The fan of a robot vacuum sits in its removable bin and gets its current through two of these, so we need 120,000 a year. Each is fixed on a 5.5 mm post by one 2.2 mm screw and must press on a metal pad on the bin. With the origin at the screw's axis on top of the post, the pad is an upright face 11.9 mm away, 8 mm wide, from 8.7 to 13.7 mm up. The bin comes in horizontally, square to that face, and its latch lets it sit up to 0.5 mm further out. The neighbouring contact is 14 mm away, centre to centre. The current is 0.9 A, 1.9 A at peak, and a lead is soldered on behind the screw. Expect dust, and thousands of insertions.

The 0.5 mm of latch play must not cost the contact its force, so I want a long soft leaf with plenty of preload. Phosphor bronze gives spring and conductivity together. It is stamped in a progressive die and nickel-plated.

The strip is 0.2 mm thick and 6 mm wide. Past the screw it bends up to 56° and runs 11.4 mm to a rounded nose, which meets the pad 11 mm up, near the middle of its face. That is the seated shape; the die forms the leaf leaning 12° further toward the bin, so the pad pushes the nose back by about 2 mm.

A 12 mm leaf held fast at its bend would give 0.76 N/mm square to itself, and about 1.3 N/mm against the pad's level push, since it leans. But the 1.9 mm of flat between the screw's 4.2 mm head and the bend lifts off the post and bends too, and with the bend itself it yields about as much again. Together they give about 0.63 N/mm × 2 = 1.3 N, and about 0.9 N with the bin fully out on its latch. The bending stress is near 350 MPa, which spring temper bears with room to spare. The end curls back, so no edge catches the pad. A 6 mm tail takes the lead.

The part in CadQuery (millimetres):

```python
"""Spring contact."""

import math
import cadquery as cq

SMALL_CLEAR = 2.4


def sin(a):
    return math.sin(math.radians(a))


def cos(a):
    return math.cos(math.radians(a))


ACROSS = "YZ"                                                   # outlines (y, z), levels x
SPRING_CONTACT = (0.2, 6, 6, 1.3, [10, 56, 11.4, 70, 2.5])


def up(a):
    return cq.Vector(-sin(a), cos(a))


def strip(thickness, width, hole, radius, path):
    """A strip that lies on z = 0, runs along +y past its screw hole at the origin, and bends up."""
    at, heading, over = cq.Vector(-hole, 0), 0, []
    outline = cq.Workplane(ACROSS).moveTo(at.x, at.y)
    for k, step in enumerate(path):
        above = at + up(heading) * thickness
        if k % 2:
            centre = at + up(heading) * (radius + thickness)
            middle = up(heading + step / 2)
            heading += step
            at = centre - up(heading) * (radius + thickness)
            outline = outline.threePointArc(centre - middle * (radius + thickness), at)
            over.append((centre - middle * radius, above))
        else:
            at = at + cq.Vector(cos(heading), sin(heading)) * step
            outline = outline.lineTo(at.x, at.y)
            over.append((above,))

    tip = at + up(heading) * thickness
    outline = outline.lineTo(tip.x, tip.y)
    for points in reversed(over):
        if len(points) == 2:
            outline = outline.threePointArc(*points)
        else:
            outline = outline.lineTo(points[0].x, points[0].y)

    screw_hole = cq.Workplane("XY").circle(SMALL_CLEAR / 2).extrude(thickness)
    return outline.close().extrude(width / 2, both=True).cut(screw_hole)


result = strip(*SPRING_CONTACT)
```
